Two levers in an air gripper turn the push of a central rod into sideways finger travel. Both shall be one part number, 6,000 a year. Datum: the lever's shaft axis.

- Shaft 2.97 mm across; the lever swings 7.8° each way in a 4.2 mm slot.
- A 3 mm roller lies 11.45 mm to the side and moves 1.58 mm each way, parallel to the forward direction. The opposite lever works on the same roller, within the same slot width. The rod that holds the roller is slotted 4.2 mm wide for both levers, and the slot's floor lies 4 mm behind the roller's axis.
- The finger has a round socket of 3.5 mm, centred 11 mm ahead of the shaft, that moves 1.5 mm each way sideways. Its mouth lies 2.6 mm behind that centre.
- A plate between 6.1 and 8.1 mm ahead has a 6 mm hole for the lever.
- Loads: 70 N at the roller and 75 N at the socket as the finger opens, three quarters of that as it closes.
- Greased, behind a dust cover. Play must stay small over long running.

The shape is small, awkward to mill and needed 6,000 times a year, so it is metal injection moulded in 420 stainless and hardened. Only the shaft eye, the fork and the ball are ground, each with 0.03 mm of play.

The lever is 4 mm thick. Its fork is cut down to 1.95 mm, on one side of the middle, so that a second lever turned over laps past it on the same roller with 0.1 mm between them. As the lever swings, the roller slides about 0.1 mm along the fork, which has 0.45 mm of flat flank there.

The outer arm ends in a ball of 3.47 mm, which can tilt in the round socket. Its stem tapers from 3.1 to 2.1 mm. A parallel 3.1 mm stem would strike the socket's wall at full swing. At the stem's root, 75 × 6.2 / 2.9 gives 160 MPa.

The part in build123d (millimetres):

```python
"""Lever. The bell crank at mid stroke, ground to size; a stock above 0 gives it as moulded, with that much left in the eye, in the fork and on the ball."""

from build123d import *

EDGE = 0.25  # broken edges
LEAD_IN = 0.3
RUN = 0.03  # play of running fits: shaft under eye, fork over roller, ball under socket; the grip takes it up to one side
CORNER_R = 1
GAP_CLOSED = 14.9
TRAVEL = 3
FINGER_T = 5
PIVOT_X = (GAP_CLOSED + FINGER_T + TRAVEL) / 2  # also the lever's inner arm
OUTER_ARM = 11
SHAFT_D = 3
LEVER_T, HUB_R, FORK_W, FORK_PAST = 4, 3.2, 6, 1.5
FORK_ROOT, FORK_LAND = 0.05, 0.4  # the roller slides about 0.1 on the fork's ground flanks
LAP_X, LAP_GAP = 8.8, 0.1  # the forks are halved and lap over each other
STUB_W = 4
STUB_L = 4.8
STEM_D = 3.1
STEM_TIP_D = 2.1
STEM_R = 0.45
SOCKET_D = 3.5
ROOT_R = 2
PIN_D = 3


def across(y):
    """The plane at y, square to the forward direction, which is +Y."""
    return Plane(origin=(0, y, 0), x_dir=(1, 0, 0), z_dir=(0, 1, 0))


def facing(way, points):
    """Places for holes that enter a face with that normal."""
    return Locations(*[Plane(origin=p, z_dir=way).location for p in points])


def sunk(d, depth):
    """A hole with a chamfered mouth."""
    CounterSinkHole(d / 2, d / 2 + EDGE, depth, counter_sink_angle=90)


stock = 0

reach = PIVOT_X + FORK_PAST
with BuildPart() as lever:
    with BuildSketch() as outline:
        Polygon((0, -HUB_R), (HUB_R, 0), (STUB_W / 2, STUB_L), (-STUB_W / 2, STUB_L), (-FORK_W / 2, FORK_W / 2),
                (-reach, FORK_W / 2), (-reach, -FORK_W / 2), (-LAP_X, -FORK_W / 2), align=None)
        fillet(outline.vertices().sort_by_distance((-FORK_W / 2, FORK_W / 2))[0], ROOT_R)
        fillet(outline.vertices().group_by(Axis.X)[0], CORNER_R)
        Circle(HUB_R)
        with Locations((-reach, 0)):
            SlotCenterToCenter(2 * (FORK_PAST + FORK_ROOT), PIN_D + RUN - 2 * stock, mode=Mode.SUBTRACT)
            flare, half = FORK_PAST - FORK_LAND, (PIN_D + RUN) / 2
            Polygon((0, -half - LEAD_IN), (flare, -half), (flare, half), (0, half + LEAD_IN), align=None, mode=Mode.SUBTRACT)
    extrude(amount=LEVER_T / 2, both=True)
    for side in (1, -1):
        with facing((0, 0, side), [(0, 0, side * LEVER_T / 2)]):
            sunk(SHAFT_D - 2 * stock, LEVER_T / 2)
    with Locations((-LAP_X, 0, LAP_GAP / 2)):
        Box(reach, 2 * FORK_W, LEVER_T, align=(Align.MAX, Align.CENTER, Align.MAX), mode=Mode.SUBTRACT)
    with Locations(across(STUB_L)):
        Cone(STEM_D / 2, STEM_TIP_D / 2, OUTER_ARM - STUB_L, align=(Align.CENTER, Align.CENTER, Align.MIN))
    fillet(lever.edges().filter_by(GeomType.CIRCLE).filter_by_position(Axis.Y, STUB_L - EDGE, STUB_L + EDGE), STEM_R)
    with Locations(across(OUTER_ARM)):
        Sphere((SOCKET_D - RUN) / 2 + stock)

result = lever.part
```
